I need the last gear of a small tractor's drive, which also forms the drum of its differential. Measure everything from its axis and its middle plane.

The pinion that drives it has 17 teeth, module 1.5, 20 degrees, 22 mm of face centred on the middle plane, at 66.75 mm centre distance. Inside the drum, planet gears sweep a radius of 37.5 mm. Two end cheeks close it, bearing at 19 mm either side of the middle plane. Each has a 102 mm flange and a 77.96 mm spigot that enters by 2 mm. Six M5 screws on an 88 mm circle run from one cheek to the other.

Peak torque is 107 N m, in both directions, in grease. The casing leaves a radius of 57.5 mm. We build 200 a year.

The centre distance and the pinion fix 72 teeth: 1.5 × (17 + 72) / 2 = 66.75 mm. The tip diameter is then 111 mm, which leaves 2 mm to the casing.

I turn the blank from thick tube, since the middle is empty anyway, then hob, case-harden and grind the bore. The steel is 16MnCr5. Peak load is 107 N m / 54 mm = 2.0 kN. Teeth 20 mm wide see about 155 N/mm² at the root, so they needn't fill the whole 38 mm length. Beyond them the drum drops to 102 mm, flush with the cheeks.

The bore is 78 mm right through. It centres both spigots with 0.04 mm of play and clears the planets by 1.5 mm. Six 5.5 mm holes let the long screws pass. They leave 2.25 mm of wall to the bore and over 5 mm to the tooth roots.

The model, in CadQuery:

```python
"""Final wheel. The last wheel of the train is also the drum of the differential."""

import math
import cadquery as cq

sin = lambda a: math.sin(math.radians(a))
cos = lambda a: math.cos(math.radians(a))
CLEAR = {3: 3.4, 4: 4.5, 5: 5.5, 6: 6.6, 8: 9, 10: 11, 12: 13}  # clearance holes
STAGE_2 = (1.5, 17, 72)
BACKLASH = 0.08
RING_W = 38
RING_TEETH_W = 20
RING_D = 102
RING_BORE = 78
CAGE_PCD = 88
CAGE_SCREWS = 6
EDGE = 0.5


def polar(r, angle):
    return r * cos(angle), r * sin(angle)


def teeth(module, count, z):
    """Involute spur teeth, 20 degrees, with one tooth centred on +x."""
    pitch_r = module * count / 2
    base, root, tip = pitch_r * cos(20), pitch_r - 1.25 * module, pitch_r + module
    involute = lambda r: math.sqrt((r / base) ** 2 - 1) - math.acos(base / r)
    half = lambda r: math.degrees((math.pi * module / 2 - BACKLASH) / 2 / pitch_r + involute(pitch_r) - involute(r))
    middle = (root + tip) / 2
    outline = cq.Workplane("XY", origin=(0, 0, z)).moveTo(*polar(root, -half(root)))
    for k in range(count):
        mid, after = 360 * k / count, 360 * (k + 1) / count
        outline = (
            outline
            .threePointArc(polar(middle, mid - half(middle)), polar(tip, mid - half(tip)))
            .threePointArc(polar(tip, mid), polar(tip, mid + half(tip)))
            .threePointArc(polar(middle, mid + half(middle)), polar(root, mid + half(root)))
            .threePointArc(polar(root, (mid + after) / 2), polar(root, after - half(root)))
        )
    return outline.close()


wheel = (
    cq.Workplane("XY")
    .circle(RING_D / 2)
    .extrude(RING_W / 2, both=True)
    .union(teeth(STAGE_2[0], STAGE_2[2], -RING_TEETH_W / 2).extrude(RING_TEETH_W))
    .faces(">Z").workplane(origin=(0, 0, 0))
    .hole(RING_BORE)
    .faces(">Z or <Z").edges().chamfer(EDGE)
    .faces(">Z").workplane(origin=(0, 0, 0))
    .polarArray(CAGE_PCD / 2, 0, 360, CAGE_SCREWS)
    .hole(CLEAR[5])
)

result = wheel
```
